- Holds the upper ends of the two pivot screws on which a drone's propeller blades swing.
- Datum: motor shaft axis; blades point along ±x.
- Pivots at x = ±34: 8 mm ground shoulders with 13 mm heads. Between the head and the blade's gap there is 3 mm for this part.
- It rests on the hub's spine, 28 × 14 mm, which has M4 threads at x = ±8.
- At 3,700 rpm each blade pulls outward with 3.9 kN, of which 2.1 kN reaches this part at each pivot.
- The pull comes and goes with every flight. The part spins, so mass and symmetry matter.
- Rain, grit and spray. 1,200 a year.

The two pulls are equal and opposite, so this is a tie: a flat strip from pivot to pivot. I cut it by laser from 3 mm 6061-T6, the thickness that the screws leave.

Round ears of 11 mm radius surround the pivots. Between them the strip narrows to 14 mm, the width of the spine below, through 8.5 mm fillets that avoid a sharp notch.

The weakest section is at the M4 clearance holes: (14 − 4.5) × 3 = 28.5 mm², or 74 MPa at 2.1 kN. Across a pivot hole it is about 50 MPa, and the shoulder bears on the hole with 88 MPa. All are moderate for this alloy.

A laser-cut edge is too rough and tapered for a ground shoulder. The pivot holes are therefore drilled and reamed to 8.05 mm in a jig, which also fixes their spacing. The plate is tumbled to take off burrs, then anodised.

CAD program (CadQuery, mm):

```python
"""Propeller plate. Its reamed holes carry the upper ends of the pivots."""

import cadquery as cq

BOTH = (1, -1)
CLEAR = {3: 3.4, 4: 4.5, 5: 5.5, 8: 8.2}
PIVOT_X = 34
HUB_EAR_R = 11
HUB_PLATE_T = 3
HUB_SPINE = (28, 14)
HUB_FILLET = 8.5
PLATE_SCREW_X = 8
PIVOT_HOLE = 8.05
PIVOTS, PLATE_SCREWS = [(s * PIVOT_X, 0) for s in BOTH], [(s * PLATE_SCREW_X, 0) for s in BOTH]


def hub_bar(thickness):
    """Both pivots' ears and the waist between them."""
    ears = cq.Workplane("XY").pushPoints(PIVOTS).circle(HUB_EAR_R).extrude(thickness)
    return (
        cq.Workplane("XY")
        .rect(2 * PIVOT_X, HUB_SPINE[1])
        .extrude(thickness)
        .union(ears)
        .edges("|Z")
        .filter(lambda e: abs(abs(e.Center().y) - HUB_SPINE[1] / 2) < 0.01)
        .fillet(HUB_FILLET)
    )


plate = (
    hub_bar(HUB_PLATE_T)
    .faces(">Z")
    .workplane(origin=(0, 0, HUB_PLATE_T))
    .pushPoints(PLATE_SCREWS)
    .hole(CLEAR[4])
    .faces(">Z")
    .workplane(origin=(0, 0, HUB_PLATE_T))
    .pushPoints(PIVOTS)
    .hole(PIVOT_HOLE)
)

result = plate
```
